Copper coils at up to 265 V must be kept apart from the earthed steel core of a motor, in slots where the wire may reach 155 °C. Each slot is 88 mm long and pear-shaped: 6 mm wide at its neck, it widens over a depth of 10.1 mm into a round bottom of 4.4 mm radius, has stamped edges at both ends, and must take 64 wires of 0.95 mm. A wedge 5.5 mm wide and 1 mm thick closes the neck once the coil is in, and varnish then bonds everything. With 24 slots a motor and 50,000 motors, 1.2 million pieces are needed a year.

Aramid paper insulates and lasts at 155 °C. It is cut flat on a steel-rule die, which suits 1.2 million simple blanks, and then formed hot to the slot.

The liner follows both flanks and the round bottom and stays open at the neck, where the coil goes in. Its two legs end there 5.5 mm apart, so the wedge fits between them and closes the insulation.

It is 0.25 mm thick. Round some 35 mm of slot wall that takes 35 × 0.25 = 9 mm² of the slot's 110 mm²; paper twice as thick would take 16% of the room instead of 8%.

At 94 mm it is 6 mm longer than the core. The 3 mm cuff at each end keeps the wire off the stamped edges where the coils turn out of the slot.

CAD program (OpenSCAD, mm):

```openscad
// Slot liner.

$fn = 96;

CORE_L = 88;
SLOTS = 24;
TOOTH = 4.4;
NECK_R = 39.8;
SLOT_END_R = 50.5;
FILM = 0.25;
CUFF = 3;
eps = 0.01;

function polar(radius, angle) = radius * [cos(angle), sin(angle)];

SLOT_HALF = 180 / SLOTS;
SLOT_END = polar(SLOT_END_R, SLOT_HALF)[1] - TOOTH / 2;  // radius of a slot's round bottom

function slot_half_width(radius, inset = 0) =
    radius * tan(SLOT_HALF) - (TOOTH / 2 + inset) / cos(SLOT_HALF);

// A pear-shaped slot between parallel teeth, from the radius start outward.
module slot(start, inset = 0) {
    half_width = slot_half_width(start, inset);
    sweep = 90 + SLOT_HALF;
    polygon(concat(
        [[start, -half_width]],
        [for (i = [0 : $fn])
            [SLOT_END_R, 0] + polar(SLOT_END - inset, sweep * (2 * i / $fn - 1))],
        [[start, half_width]]
    ));
}

linear_extrude(height = CORE_L + 2 * CUFF, center = true)
    difference() {
        slot(NECK_R);
        slot(NECK_R - eps, FILM);
    }
```
